No steel may touch the glass where a small clamp grips the rim of a dish. Design what lies between them; ten a year.

Start from the line where the clamp's jaw begins to turn over the rim. Below it, the jaw's face is flat, 12 mm wide and 14.5 mm long, parallel to the glass and 1 mm away from it. Above it, steel and glass turn together through 85°, the glass at R2.5 and the steel at R3.5. The steel then runs on level over the 6 mm wall, 1 mm above the glass, which is flat for about 1 mm before its outer edge rounds off. In the turn the clamp narrows from 12 to 10 mm.

A screw on the far side presses the flat with 200 N, at times 600 N, 7 mm below the line. The part also carries the clamp's weight on the rim. It must stay in the clamp when that is lifted off. Steam and splashes from 95 °C water reach it.

The gap fixes the thickness at 1 mm. EPDM stands hot water and steam and can be bought as sheet, so the part is a small stepped strip cut from white sheet, with its narrow end turned over a form. It is glued to the steel. Cured rubber springs back, so the form holds it in the turn until the glue has set. After that the glue bears only this slight pull, since the clamp's loads all press the rubber on.

The flat leg is 14 mm long and 12 mm wide, nearly the whole jaw, with the screw's force at its middle. Its area is about 166 mm², so 200 N presses with 1.2 MPa and 600 N with 3.6 MPa.

One millimetre before the turn it narrows to 10 mm, so that no rubber sticks out where the clamp gets slimmer. It follows the glass through 85° at an inside radius of 2.5 mm. Then it runs 3 mm over the top of the rim, where it carries the clamp's weight.

The model, in CadQuery:

```python
"""Liner. Glued on the clamp's jaw and on under the steel above the rim, so that no steel touches the glass.

Drawn lying on its flat leg: y = 0 is the line where the jaw begins to turn, y runs up the jaw, and z = 0 is the face on the steel.
"""

import math

import cadquery as cq

DISH_DRAFT = 5
RIM_R = 2.5
STRIP_W = 10
HOOK_W = 12
LINER_T, LINER_L, LINER_LAP = 1, 14, 3  # rubber between steel and glass: its length down the inner jaw, and on top of the rim
LINER_NECK, LINER_TURN = 1, 90 - DISH_DRAFT  # it narrows so far before it turns over the rim

r = RIM_R + LINER_T
c, s = math.cos(math.radians(LINER_TURN)), math.sin(math.radians(LINER_TURN))

strip = (
    cq.Workplane("YZ")
    .moveTo(-LINER_L, 0)
    .lineTo(0, 0)
    .tangentArcPoint((r * s, r - r * c), relative=False)
    .line(LINER_LAP * c, LINER_LAP * s)
    .line(-LINER_T * s, LINER_T * c)
    .line(-LINER_LAP * c, -LINER_LAP * s)
    .tangentArcPoint((0, LINER_T), relative=False)
    .lineTo(-LINER_L, LINER_T)
    .close()
    .extrude(STRIP_W / 2, both=True)
)
leg = (
    cq.Workplane("XY")
    .box(HOOK_W, LINER_L - LINER_NECK, LINER_T, centered=(True, False, False))
    .translate((0, -LINER_L, 0))
)

result = strip.union(leg)
```
